Each flank of a round-bodied indoor robot has a service opening, through which a technician reaches the cable plugs. A removable cover closes it.

- The seat is an upright oval rebate, 301.2 x 375.2 mm and 1.2 deep, in a body of about 250 radius. Its ledge is 15 wide at the sides, 45 at the top and 37 at the bottom.
- M3 inserts, measured from the oval's centre: two on the upright centreline, 57 above and 75 below, on bosses that stand about 3 proud of the body's round; two more 156 above, about 69 apart, on bosses about 1.5 proud.
- The cover may stand out up to 20 from the body.
- It takes knocks from passers-by and must look smooth, with no screw head standing proud.
- 40 a year.

A large, thin, smooth cover with one open side suits vacuum forming: one simple mould serves all 40 a year. I use PETG, at least 2.7 mm thick after forming, then drill it in a jig, trim it on a router and paint it.

The outline is 300 x 374, which leaves 0.6 all round in the rebate. The sheet is domed more fully than the body and stands about 11 out at the middle. The double curve stiffens it between the screws.

The dome would stand clear of the two bosses on the centreline. Two dimples, 4 deep, bring the sheet down to them. They widen from 13 to 25 across, so the sheet draws in easily and leaves the mould freely.

All four holes are 3.6 and countersunk, so the M3 heads lie flush.

The part in build123d (millimetres):

```python
"""Side oval. The origin is on the body's upright axis at floor level; x points out through the oval, whose centre is at z = 310."""

import math
from functools import cache
from build123d import *

BELLY_D = 505
SKIRT_Z, BELLY_Z, WAIST_Z, HEAD_Z = 40, 305, 628, 838
HOOD_R = 156
SKIN = ((SKIRT_Z, 200), (100, 220), (150, 234), (200, 244), (255, 250.5), (BELLY_Z, BELLY_D / 2), (355, 251), (410, 245), (470, 233),
        (525, 217), (580, 197), (WAIST_Z, 180), (682, 165), (740, 157.5), (790, HOOD_R), (HEAD_Z, HOOD_R))  # height, radius
PLAY = 0.2
OVAL_T = 2.7
OVAL_SEAT = 1.2
SIDE_SIZE, SIDE_Z, SIDE_CROWN = (150, 187), 310, 40  # the side ovals are turned about an axis SIDE_CROWN off the middle
SIDE_SCREW_ANGLE, SIDE_SCREW_Z = 10, 466
DIMPLE_Z, DIMPLE_D, DIMPLE_DEPTH = (235, 367), (13, 25), 4
SIDES = (-1, 1)
UP = (0, 0, 1)


def tan(angle):
    return math.tan(math.radians(angle))


def facing(origin, way, x_dir=None):
    """A place whose z axis points the given way."""
    return Plane(origin, x_dir or ((1, 0, 0) if abs(Vector(way).normalized().X) < 0.9 else (0, 1, 0)), way).location


def lifted(places, height):
    return [place * Pos(0, 0, height) for place in places]


def peg(places, d, start, end, mode=Mode.ADD):
    """A cylinder along each place's z axis."""
    with Locations(*lifted(places, (start + end) / 2)):
        Cylinder(d / 2, abs(end - start), mode=mode)


def bore(places, d, start, end):
    peg(places, d, start, end, Mode.SUBTRACT)


def funnel_cut(places, d, slope, start, end):
    """A conical recess whose floor, d across, lies at start."""
    with BuildPart(mode=Mode.PRIVATE) as cone:
        for z in (start, (start + end) / 2, end):
            with BuildSketch(Plane.XY.offset(z)):
                Circle(d / 2 + slope * (z - start))
        loft()
    add([place * Rot(0, 0, 90) * cone.part for place in places], mode=Mode.SUBTRACT)


def countersink(places):
    """For ISO 10642 M3."""
    funnel_cut(places, 3, 1, -1.86, 1)


@cache
def meridian(rows, offset):
    """The profile through rows, offset square to itself; its parameter is the height."""
    def through(points, slopes):
        return Edge.make_spline([Vector(r, 0, z) for z, r in points], [Vector(s, 0, 1) for s in slopes], parameters=[z for z, _ in points], scale=False)
    ends = [(b[1] - a[1]) / (b[0] - a[0]) for a, b in (rows[:2], rows[-2:])]
    curve = through(rows, ends).geom_adaptor()
    return through([(z, r + offset * math.hypot(1, curve.DN(z, 1).X())) for z, r in rows], ends)


def radius(z, offset=0, rows=SKIN):
    return meridian(rows, offset).geom_adaptor().Value(z).X()


def spot(azimuth, z, offset=0, rows=SKIN):
    """A place on the skin, its z axis outward and its x axis level."""
    r, slope = radius(z, offset, rows), meridian(rows, offset).geom_adaptor().DN(z, 1).X()
    return Rot(0, 0, azimuth) * facing((0, -r, z), (0, -1, -slope), (1, 0, 0))


def skin_section(offset, low, high, rows=SKIN, domed=False):
    """Half the upright section of the body, or of the cover's dome, between two heights."""
    heights = [low, *(z for z, _ in rows if low < z < high), high]
    slopes = [Vector(meridian(rows, offset).geom_adaptor().DN(z, 1).X(), 0, 1) for z in (low, high)]
    side = Edge.make_spline([Vector(radius(z, offset, rows), 0, z) for z in heights], slopes, parameters=heights, scale=False)
    top = Vector(0, 0, high + (HOOD_R + offset) * domed)
    crown = Edge.make_tangent_arc(side @ 1, UP, top) if domed else Edge.make_line(side @ 1, top)
    return Face(Wire([side, crown, Edge.make_line(top, (0, 0, low)), Edge.make_line((0, 0, low), side @ 0)]))


@cache
def skin(offset, low=SKIRT_Z, high=WAIST_Z, rows=SKIN, domed=False):
    """That section turned into a solid of revolution."""
    return Solid.revolve(skin_section(offset, low, high, rows, domed), 360, Axis.Z).rotate(Axis.Z, 27)


@cache
def oval_prism(plane, size, z, grow, start):
    """An upright ellipse, drawn outward from start along the plane's normal."""
    with BuildPart() as prism:
        with BuildSketch(Plane(plane.z_dir * start + Vector(0, 0, z), UP, plane.z_dir)):
            Ellipse(size[1] + grow, size[0] + grow)
        extrude(amount=150)
    return prism.part


def side_oval_rows():
    """A fuller dome that meets the seat all round the side oval's edge."""
    rows = []
    for z in range(100, 530, 35):
        across = SIDE_SIZE[0] ** 2 * (1 - ((z - SIDE_Z) / SIDE_SIZE[1]) ** 2)
        rows.append((z, math.sqrt((math.sqrt(radius(z, PLAY - OVAL_SEAT) ** 2 - across) - SIDE_CROWN) ** 2 + across)))
    return tuple(rows)


RIGHT = Plane.YZ
SIDE_DOME = side_oval_rows()
SIDE_SPOTS = [Pos(SIDE_CROWN, 0, 0) * spot(90 + s * SIDE_SCREW_ANGLE, SIDE_SCREW_Z, OVAL_T, SIDE_DOME) for s in SIDES]
DIMPLES = [Pos(SIDE_CROWN, 0, 0) * spot(90, z, OVAL_T - DIMPLE_DEPTH, SIDE_DOME) for z in DIMPLE_Z]


def side_dome(offset):
    """The side oval's inner (offset 0) or outer face, with its two dimples, as a solid."""
    sunk = (OVAL_T - offset) * tan(17)
    with BuildPart() as dome:
        add(Pos(SIDE_CROWN, 0, 0) * skin(offset, SIDE_DOME[0][0], SIDE_DOME[-1][0], SIDE_DOME))
        funnel_cut(lifted(DIMPLES, offset - OVAL_T), DIMPLE_D[0] + 2 * sunk, (DIMPLE_D[1] - DIMPLE_D[0]) / 2 / DIMPLE_DEPTH, 0, 3 * DIMPLE_DEPTH)
    return dome.part


@cache
def make_side_oval():
    with BuildPart() as oval:
        add(side_dome(OVAL_T))
        add(side_dome(0), mode=Mode.SUBTRACT)
        add(oval_prism(RIGHT, SIDE_SIZE, SIDE_Z, 0, 150), mode=Mode.INTERSECT)
        bore(SIDE_SPOTS + DIMPLES, 3.6, 1, -5)
        countersink(SIDE_SPOTS + DIMPLES)
    return oval.part


result = make_side_oval()
```
